Coolant leaves a slot in a steel plate and must enter every channel of a fin field below, without escaping over the fin tips. This part fills the gap between them.

Datum: centre of the field, at the tips. There are 72 fins, 0.3 mm thick at 0.6 pitch along X, with their outer faces at X ±21.45. They run along Y, and their height varies by 0.1 either way. The steel plate's underside is 1.2 above the tips; the plate measures 46 x 16 with R6 corners, and its slot is 33.5 long in X and 3 wide. Both parts share a recess 46.4 x 16.4, corners R6.2.

Medium: water with 25% glycol, 0 to 80 °C. Quantity: 1,000 a year, so no cutting die unless it is really needed.

EPDM stands the glycol and the heat, and at 50 Shore A it gives easily on thin fins. Sheet of 1.5 mm in a 1.2 gap is squeezed by 0.3, or 20%. With the fins 0.1 low or high that becomes 13 to 27%, so it still seals.

The outline fills the recess, 46.4 x 16.4 with R6.2 corners, so that the recess centres the gasket. The plate backs all but the outer 0.2.

The window is 42 x 10. The slot alone misses the outer channels; the window reaches X ±21.0, the middle of the last channel on each side, and leaves the whole outermost fin to seal on. That is only 0.3 mm of bearing, the weakest place of the seal.

The window overlaps the last channel by only 0.15, which is why the gasket must sit centred. Cut to the plate's 46 x 16, it would have 0.2 of play on every side, and pushed to one end it would shut the last channel at the other.

The webs are 2.2 wide at the ends and 3.2 along the sides, both wider than the sheet is thick. The gasket is cut straight from sheet, without a die.

The model, in FreeCAD:

```python
"""Gasket."""

import FreeCAD as App
import Part
from FreeCAD import Vector

FIN_PITCH = 0.6
FINS = 72
FIN_SPAN = (FINS - 1) * FIN_PITCH
JET_W = 46
JET_L = 16
JET_R = 6
JET_PLAY = 0.2  # round the steel plate in the recess; the gasket fills it
GASKET_T = 1.5
PLENUM_W, PLENUM_L, PLENUM_R = FIN_SPAN - FIN_PITCH, 10, 3


def rounded_plate(width, length, radius):
    """Plate centred on the origin, GASKET_T thick, with rounded corners."""
    plate = Part.makeBox(width, length, GASKET_T, Vector(-width / 2, -length / 2, 0))
    corners = [e for e in plate.Edges if abs(e.Vertexes[0].Z - e.Vertexes[1].Z) > GASKET_T / 2]
    return plate.makeFillet(radius, corners)


plenum = rounded_plate(PLENUM_W, PLENUM_L, PLENUM_R)

gasket = rounded_plate(
    JET_W + 2 * JET_PLAY, JET_L + 2 * JET_PLAY, JET_R + JET_PLAY
).cut(plenum)

result = gasket
Part.show(result)
```
